Below the seam of a small camera drone's nose sits a coloured trim piece. It frames the lower half of the camera opening and is the stop for tilting the camera down.

Requirements, in mm from the floor (z 0), nose toward −x:
- It is fixed to the chassis nose, whose centre line runs up a cubic spline with last poles x/z −57/−1, −65.5/0.5, −66.5/8.7, −66.7/13.7, and lies 0.5 further back at y ±12.
- Above it, a matching trim 24.2 wide starts at z 12.5.
- The camera drum is 8.8 wide and turns about a cross axis at x −59.2, z 12.5. Its lens boss, 7.8 across, reaches 9.2 from the axis and must stop at 17° down.
- The chassis opening behind is 9.4 wide and ends at z 4.9.
- Load: a finger on the camera. Quantity: 60,000 a year.

This is a skin, so I make it one: 0.9 mm of moulded ABS, curved like the nose and cemented on with a 0.05 mm gap. It is drawn straight forward out of the mould, so the slot and outline need no slides.

The slot is 9.4 mm wide, 0.3 mm clear of the drum on each side. Its floor lies at z 6.1, which is where the underside of the lens boss arrives at 17° down. The chassis opening ends 1.2 mm lower, so the boss meets this piece and nothing else.

The outline is 24.2 mm wide to carry on the line of the trim above, with 0.1 mm left at the seam. It ends at z 4.2, which leaves a 1.9 mm strip under the slot to take the stop. The lower corners are rounded to 6.5 mm.

CAD program (CadQuery, mm):

```python
"""Chin."""

import cadquery as cq

HALF_WIDTH = 33
SEAM = 12.5  # where top shell and chassis meet
KEEL = [(68.2, 13.7, 61.3, 13.7), (68, 9, 61.1, 9), (66.3, 2.5, 60, 2.5), (56, -0.5, 53, -0.2),
        (0, -4, 0, -4), (-57, -1, -52, -1), (-65.5, 0.5, -58.5, 0.5), (-66.5, 8.7, -59.7, 9), (-66.7, 13.7, -59.8, 13.7)]
SPINE_HALF = 12.3
SPINE_THICK = 0.9
GLUE = 0.05
CHIN_LOW, CHIN_R = 4.2, 6.5
SLOT_HALF = 4.7
SLOT_LOW = 6.1


def shifted(points, by):
    """The corners of a polyline whose sides have moved to their left."""
    normals = [cq.Vector(p[1] - q[1], q[0] - p[0]).normalized() for p, q in zip(points, points[1:])]
    moved = []
    for (u, v), a, b in zip(points, normals[:1] + normals, normals + normals[-1:]):
        mitre = (a + b) * (by / (1 + a.dot(b)))
        moved.append((u + mitre.x, v + mitre.y))
    return moved


def profile(rows, y, offset=0.0):
    """The body's side view at y, offset outward. The crown is flat in the middle and falls toward the sides."""
    share = ((y / HALF_WIDTH) ** 2 + (y / HALF_WIDTH) ** 4) / 2
    corners = shifted([(x + (xs - x) * share, z + (zs - z) * share) for x, z, xs, zs in rows], offset)
    p = [cq.Vector(x, y, z) for x, z in corners]
    spans = len(p) - 3
    # points of the uniform cubic B-spline at its knots
    points = [p[0], (p[1] * 3 + p[2] * 7 + p[3] * 2) * (1 / 12)]
    points += [(p[k - 1] + p[k] * 4 + p[k + 1]) * (1 / 6) for k in range(3, len(p) - 3)]
    points += [(p[-2] * 3 + p[-3] * 7 + p[-4] * 2) * (1 / 12), p[-1]]
    return cq.Edge.makeSpline(
        points,
        tangents=[(p[1] - p[0]) * (3 * spans), (p[-1] - p[-2]) * (3 * spans)],
        parameters=[k / spans for k in range(spans + 1)],
        scale=False,
    )


def section(rows, y, offset):
    curve = profile(rows, y, offset)
    return cq.Wire.assembleEdges([curve, cq.Edge.makeLine(curve.endPoint(), curve.startPoint())])


def hull(offset=0.0):
    """The smooth body below the seam, a little wider than the side faces."""
    stations = [k * (HALF_WIDTH + 2) / 4 for k in range(-4, 5)]
    return cq.Workplane(obj=cq.Solid.makeLoft([section(KEEL, y, offset) for y in stations]))


def make_chin():
    height = SEAM - CHIN_LOW - 0.1
    outline = (
        cq.Workplane("YZ", origin=(-75, 0, 0))
        .center(0, CHIN_LOW + height / 2)
        .rect(2 * SPINE_HALF - 0.4, height)
        .extrude(20)
        .edges("|X").edges("<Z")
        .fillet(CHIN_R)
    )
    slot = (
        cq.Workplane("YZ", origin=(-75, 0, 0))
        .center(0, SLOT_LOW + 6)
        .rect(2 * SLOT_HALF, 12)
        .extrude(20)
    )
    return outline.cut(slot).intersect(hull(SPINE_THICK + GLUE)).cut(hull(GLUE))


result = make_chin()
```
